The drive electronics of a robot joint sit at the end of a round housing and need a lid that service staff can remove. The datum is the tops of four screw pillars.

- The pillars have M3 threads on a 104 mm circle, at 22°, 112°, 202° and 292°.
- The housing's rim is 134 mm outside and 124 mm inside, cut on a slant: 0.8 mm above the datum at 0°, and 16.2 mm below it at 180°. Round 0° the blend of the housing's side port widens it, to a radius of 70 mm at most.
- A coil of cable rises 2.5 mm above the datum, out to a radius of 34 mm. Its end runs on at that height toward 0°, and turns down 57 mm from the axis. It must not be pinched.
- The arm moves beside people: no sharp edges, and no screw head standing out.
- Knocks and wiping; indoors, IP20.
- The colour must survive scratches.
- 300 a year.

The screw wells, and a rim that must match a slanted casting, are hard to form in sheet. The cap is therefore injection moulded in ABS, coloured right through so that scratches don't show. At 300 a year the mould has to be simple: nothing is undercut, the walls lean 1°, and it opens along the axis without slides.

The wall is 2.5 mm and the top lies 6.8 mm above the pillars. That leaves 1.8 mm over the cable coil. The top edge has a 10 mm radius.

Each screw sits in a 6.4 mm well with a 2 mm floor that rests on its pillar. A button head then ends about 3 mm below the surface. The wells' walls are only 1.2 mm thick, about half the main wall, to limit sink marks.

A bead, 0.5 mm proud and 3 mm wide, runs round the slanted rim and hides small mismatches with the casting. Near 0° it can't: there the rim cuts into the top edge's radius, so the bead ends 0.5 mm inside the housing's 134 mm, and the casting shows as a ledge nearly 4 mm wide.

The bead's outer edges and the wells' mouths each have a 0.3 mm radius: square corners there would miss the need for no sharp edges. The core's half forms the one on the bead's lower edge, so the mould still needs no slides.

The part in build123d (millimetres):

```python
"""Cap 32. z = 0 is the housing's far end, where the joint's output is; the pillars' tops, the brief's datum, are at z = 140.2."""

import math
from types import SimpleNamespace as Sizes
from build123d import *

CLEARANCE = {3: 3.4, 4: 4.5, 5: 5.5, 6: 6.6, 8: 9, 10: 11}
SLIP = 0.04
SHOULDER_SOCKET = Sizes(bore=118, play=0.1, seat=130, band=136, depth=18, screw=6, length=16, count=8, rim=12)
UPPER_SOCKET = Sizes(bore=94, play=SLIP, seat=104, band=108, depth=16, screw=5, length=16, count=6, rim=11)
ELBOW_SOCKET = Sizes(bore=98, play=SLIP, seat=108, band=112, depth=14, screw=5, length=16, count=6, rim=11)
WRIST_SOCKET = Sizes(bore=67, play=SLIP, seat=75, band=78, depth=10, screw=3, length=10, count=8, rim=7)
XT60 = Sizes(name="XT60", length=13, height=4.2, pitch=7.2, d=3.8)  # 30 A, 60 A peak, on 4 mm2
XT30 = Sizes(name="XT30", length=8, height=2.6, pitch=5, d=2.2)  # 15 A, on 1 mm2
LARGE = Sizes(size=32, barrel=134, cross=74, port=95, port_d=132, blend=8, top=147, edge=10, seam=(124, 141), cap_wall=2.5,
              socket=SHOULDER_SOCKET, output=SHOULDER_SOCKET, pillar_r=52, pillar_angles=(22, 112, 202, 292),
              # the inside of the shoulder modules
              reducer=124, race=98, race_width=22, flange=34, pilot=100, reducer_length=42, pitch=82, teeth=11, bolt=5, bolt_length=40, bolt_circle=113, bolts=16,
              out_pilot=44, out_bolt=8, out_length=20, out_circle=70, out_bolts=8, web=10, stator=94, stator_bore=58, winding=5, bulkhead=91,
              bearing=(35, 47, "6807"), shaft_bore=27, tube=(25, 22), guide=(32, "6705"), brake=74, pillars=(16, 6, 12), room=124, window=24, lead_hole=8, lead_angle=157, board=116,
              plugs=(XT60, XT60), side=-1, motor_socket=(48, 0), encoder_socket=25.5, lane=5.5)
MEDIUM = Sizes(size=25, barrel=112, cross=58, port=76, port_d=108, blend=3, top=120, edge=9, seam=(93, 113), cap_wall=2.5,
               socket=UPPER_SOCKET, output=ELBOW_SOCKET, pillar_r=42, pillar_angles=(90, 210, 330),
               # the inside of the elbow module
               reducer=102, race=80, race_width=17, flange=27, pilot=82, reducer_length=33, pitch=64, teeth=9, bolt=4, bolt_length=30, bolt_circle=93, bolts=12,
               out_pilot=38, out_bolt=6, out_length=16, out_circle=58, out_bolts=8, web=8, stator=76, stator_bore=46, winding=4, bulkhead=70,
               bearing=(30, 42, "6806"), shaft_bore=23, tube=(20, 18), guide=(27, "6704"), brake=60, pillars=(14, 6, 8), room=102, window=20, lead_hole=6, lead_angle=150, board=95,
               plugs=(XT60, XT30), side=1, motor_socket=(37.5, 0), encoder_socket=24, lane=4.75)
SMALL = Sizes(size=17, barrel=80, cross=52, port=51, port_d=78, blend=0, top=106, edge=13, seam=(68, 92), cap_wall=2,
              socket=WRIST_SOCKET, output=WRIST_SOCKET, pillar_r=26, pillar_angles=(90, 210, 330),
              # the inside of the wrist modules
              reducer=71, race=54, race_width=13, flange=20, pilot=57, reducer_length=25, pitch=44, teeth=7, bolt=3, bolt_length=22, bolt_circle=64, bolts=12,
              out_pilot=26, out_bolt=4, out_length=12, out_circle=39, out_bolts=6, web=6, stator=52, stator_bore=33, winding=3, bulkhead=56,
              bearing=(20, 32, "6804"), shaft_bore=16, tube=(15, 13), guide=(21, "6702"), brake=42, pillars=(12, 6, 10), room=72, window=16, lead_hole=4, lead_angle=150, board=66,
              plugs=(XT30, XT30), side=1, motor_socket=(25.6, 5), encoder_socket=20, lane=3)
BEARING_WIDTH = 7
BULKHEAD = 9
BRAKE_EAR = 3
BOARD = 1.6
REAR_SEAT, WAVE_WASHER = 7.5, 2  # the rear bearing's seat, and the preload washer in it as fitted (3 free)
GUIDE = Sizes(width=4, lip=0.6, wall=1, gap=0.5)  # the ball bearing that centres the encoder's reader on the cable tube, and the hub round it
CAP_BEAD = (0.5, 3)  # round each cap's rim: how proud, how wide
for j in (LARGE, MEDIUM, SMALL):  # the stack's heights follow from the sizes above
    j.front_bearing = j.reducer_length + 2
    j.stack = (j.reducer_length + 11 + j.winding, j.bulkhead - 1.5 - j.winding)
    j.rear_bearing = j.bulkhead + REAR_SEAT - WAVE_WASHER - BEARING_WIDTH
    j.floor = j.bulkhead + BULKHEAD
    j.reader = j.floor + BRAKE_EAR + j.pillars[0]
    j.board_z = j.reader + BOARD + j.pillars[1]
    j.boss = j.board_z + BOARD + j.pillars[2]
    j.guide_hub = j.reader + BOARD - GUIDE.width - GUIDE.lip
    j.plate_boss = j.bearing[1] + 6
    j.bolt_seat = j.bolt + 0.5
    j.lead_r = j.stator / 2 - 1 - j.lead_hole / 2
    j.riser = (j.stator / 2 + 4 + j.room / 2) / 2  # where the cables climb from the port to the board
    j.slant = math.degrees(math.atan((j.seam[1] - j.seam[0]) / j.barrel))
    j.bolt_depth = j.bolt_length + j.bolt_seat - j.flange + 1.5
BOTTOM = (Align.CENTER, Align.CENTER, Align.MIN)


def polar(radius, angle, z=0.0):
    return (radius * math.cos(math.radians(angle)), radius * math.sin(math.radians(angle)), z)


def outline(profile):
    """A turned profile's corners as (diameter, z, radius of the arc that leads there), with its chamfers worked in.
    A corner is (diameter, z), (diameter, z, chamfer) or (diameter, z, chamfer, radius)."""
    points = []
    for k, (d, z, *more) in enumerate(profile):
        if more and more[0]:
            for other in (profile[k - 1], profile[(k + 1) % len(profile)]):
                run = math.hypot((other[0] - d) / 2, other[1] - z)
                points.append((d + (other[0] - d) * more[0] / run, z + (other[1] - z) * more[0] / run, 0))
        else:
            points.append((d, z, more[1] if len(more) > 1 else 0))
    return points


def section(profile):
    """The half section of a turned piece, on the XZ plane."""
    points = outline(profile)
    with BuildSketch(Plane.XZ) as half:
        with BuildLine():
            for (d0, z0, _), (d1, z1, radius) in zip(points, points[1:] + points[:1]):
                if radius:
                    RadiusArc((d0 / 2, z0), (d1 / 2, z1), radius)
                else:
                    Line((d0 / 2, z0), (d1 / 2, z1))
        make_face()
    return half.sketch


def turned(profile):
    with BuildPart() as part:
        revolve(section(profile), Axis.Z)
    return part.part


def seam_plane(j):
    return Plane((0, 0, sum(j.seam) / 2), x_dir=(0, 1, 0), z_dir=(-math.sin(math.radians(j.slant)), 0, math.cos(math.radians(j.slant))))


def pillar_points(j, z):
    return [polar(j.pillar_r, angle, z) for angle in j.pillar_angles]


def cap_skin(j, inset):
    """The cap's dome, or the room in it; its wall leans 1 degree for the mould."""
    low = j.seam[0] - 2
    lean = (j.top - inset - low) * math.tan(math.radians(1))
    with BuildPart() as dome:
        revolve(section([(0, low), (j.barrel + 0.4 - 2 * inset, low), (j.barrel + 0.4 - 2 * (inset + lean), j.top - inset), (0, j.top - inset)]), Axis.Z)
        fillet(dome.edges().group_by(Axis.Z)[-1], j.edge - inset)
    return dome.part


CAP_WELL, CAP_BOSS_WALL, CAP_ROOT = 6.4, 1.2, 0.5
CAP_ROUND = 0.3  # on the edges that a hand meets: the bead's outer ones and the wells' mouths


def cap_room(j):
    """The room in the cap, round the bosses of its screws."""
    with BuildPart() as room:
        add(cap_skin(j, j.cap_wall))
        with Locations(*pillar_points(j, j.boss)):
            Cone(CAP_WELL / 2 + CAP_BOSS_WALL, CAP_WELL / 2 + CAP_BOSS_WALL + 0.15, j.top - j.boss, align=BOTTOM, mode=Mode.SUBTRACT)
        at_boss = lambda edge: min(math.dist(tuple(edge.center())[:2], p[:2]) for p in pillar_points(j, 0)) < CAP_WELL
        fillet([e for e in room.edges() if at_boss(e) and e.bounding_box().min.Z > j.boss + 1 and e.bounding_box().diagonal < 2.5 * CAP_WELL], CAP_ROOT)
    return room.part


def cap_wells(j):
    with BuildPart() as wells:
        with Locations(*pillar_points(j, j.boss)):
            add(turned([(0, 0), (CLEARANCE[3] - 0.1, 0), (CLEARANCE[3], 2), (CAP_WELL, 2), (CAP_WELL + 0.3, j.top - j.boss + 1), (0, j.top - j.boss + 1)]))
    return wells.part


def beaded_cap_skin(j):
    with BuildPart() as dome:
        add(cap_skin(j, -CAP_BEAD[0]))
        split(bisect_by=seam_plane(j).offset(CAP_BEAD[1]), keep=Keep.BOTTOM)
        add(cap_skin(j, 0))
    return dome.part


j = LARGE

with BuildPart() as cap:
    add(beaded_cap_skin(j))
    add(cap_room(j), mode=Mode.SUBTRACT)
    add(cap_wells(j), mode=Mode.SUBTRACT)
    split(bisect_by=seam_plane(j), keep=Keep.TOP)
    bead = [edge for face in cap.faces().filter_by(seam_plane(j)) for edge in face.outer_wire().edges()]
    mouths = [edge for wire in cap.faces().sort_by(Axis.Z)[-1].inner_wires() for edge in wire.edges()]
    fillet([*bead, *mouths], CAP_ROUND)

result = cap.part
```
